Each of a drone's six motor controllers is a 50 x 24 mm circuit board that sheds about 3 W, 3 % of the 111 W it passes, mostly near its middle. A silicone pad, 40 x 23 mm and 0.5 mm thick, is stuck to its flat underside. This part goes on the pad, evens out the heat and passes it to the propeller's downwash through a heat-shrink sleeve, which is shrunk tightly round the whole. It may add 2 mm to the height and must not cut the sleeve. The yearly need is 18,000.

The heat starts in the middle and has to reach the whole face under the sleeve, so the part needs conductivity more than strength. A flat blank of 5052 sheet does it, and 18,000 a year suit a stamping tool.

It covers the pad exactly, 40 x 23 mm, and so stays inside the board's width. At 1.21 mm thick its section is 27.8 mm². With 1.5 W going each way along 20 mm and leaving evenly, the ends are 1.5 x 0.02 / (2 x 138 x 27.8e-6) = 4 K cooler than the middle. Thicker sheet would add mass to save a few kelvin. The corners have a 1.5 mm radius and the edges are tumbled, so the sleeve can shrink over them without being cut.

The part in CadQuery (millimetres):

```python
"""Heat spreader."""

import cadquery as cq

ESC_W = 24
SPREADER_T = 1.21
SPREADER_L = 40

length = SPREADER_L
width = ESC_W - 1
thickness = SPREADER_T
radius = 1.5

result = (
    cq.Workplane("XY")
    .box(length, width, thickness, centered=(True, True, False))
    .edges("|Z")
    .fillet(radius)
)
```
